Drone batteries slide out of their strap in hard turns. We want a grippy cushion, glued to the top deck, for the pack to sit on.

Take x across and y toward the tail. The deck is 37 mm wide up to y = 8 and narrows evenly to 31 mm at y = 77.5. Three large windows are cut in it, each up to 27 mm wide, so you glue to the rims and bars between them. Two screw heads, 5.7 mm in diameter and 1.65 mm high, stand on the deck at (±11, 34), and the pad must lie flat over them. More heads stand at y = -40.5 and y = 73; stay clear of those.

The pack and a camera press down with up to 27 N, on top of the strap's pull. Sun, dust and wet grass are normal. Keep it light. 400 a year.

Grip and weather point to EPDM rubber, which stands up to sun and water. A plain strip cut from sheet would rock on the two screw heads, so I mould the pad with hollows in its underside.

The hollows are 6.2 mm in diameter and 1.8 mm deep, which clears a screw head by 0.25 mm all round and 0.15 mm above. I repeat the same hollow in three columns, seven in the middle one and five in each outer one. Rubber doesn't compress, it only moves aside, so the hollows give it somewhere to go and make the pad softer. They also save about a gram. Above them 1.2 mm of rubber remains in the 3 mm thickness.

The pad runs from y = -15 to 62 and tapers from 33 to 28.5 mm. It follows the deck 2 to 3 mm inside its edges and bridges the windows onto the rims. Because of the taper, the outer columns of hollows end at the screw heads, where the thinnest side wall is 1 mm. Two more hollows in each would leave only 0.7 mm of rubber beside them at y = 44 and 0.4 mm at y = 54, a lip that tears easily and gives the glue next to nothing to hold. The top edge is rounded by 1.2 mm, so a pack pushed in sideways doesn't peel it. Compression moulding needs only a simple mould, parted at the underside.

The part in CadQuery (millimetres):

```python
"""Battery pad."""

import cadquery as cq

MID_POST = (11, 34)
PAD_Y, PAD_W, PAD_T, PAD_R, PAD_EDGE = (-15, 62), (33, 28.5), 3, 3, 1.2
PAD_CELL, PAD_CELL_H, PAD_PITCH, PAD_ROWS = 6.2, 1.8, 10, range(-4, 3)  # cushion cells; one row covers the middle screws

pad = (
    cq.Workplane("XY")
    .polyline([
        (PAD_W[0] / 2, PAD_Y[0]),
        (PAD_W[1] / 2, PAD_Y[1]),
        (-PAD_W[1] / 2, PAD_Y[1]),
        (-PAD_W[0] / 2, PAD_Y[0]),
    ])
    .close()
    .extrude(PAD_T)
    .edges("|Z").fillet(PAD_R)
    .faces(">Z").edges().fillet(PAD_EDGE)
)

cells = (
    cq.Workplane("XY")
    .pushPoints([
        (column * MID_POST[0], MID_POST[1] + row * PAD_PITCH)
        for column in (-1, 0, 1)
        for row in PAD_ROWS
        if column == 0 or row <= 0  # behind the screws the taper leaves no room for outer cells
    ])
    .circle(PAD_CELL / 2)
    .extrude(PAD_CELL_H)
)

result = pad.cut(cells)
```
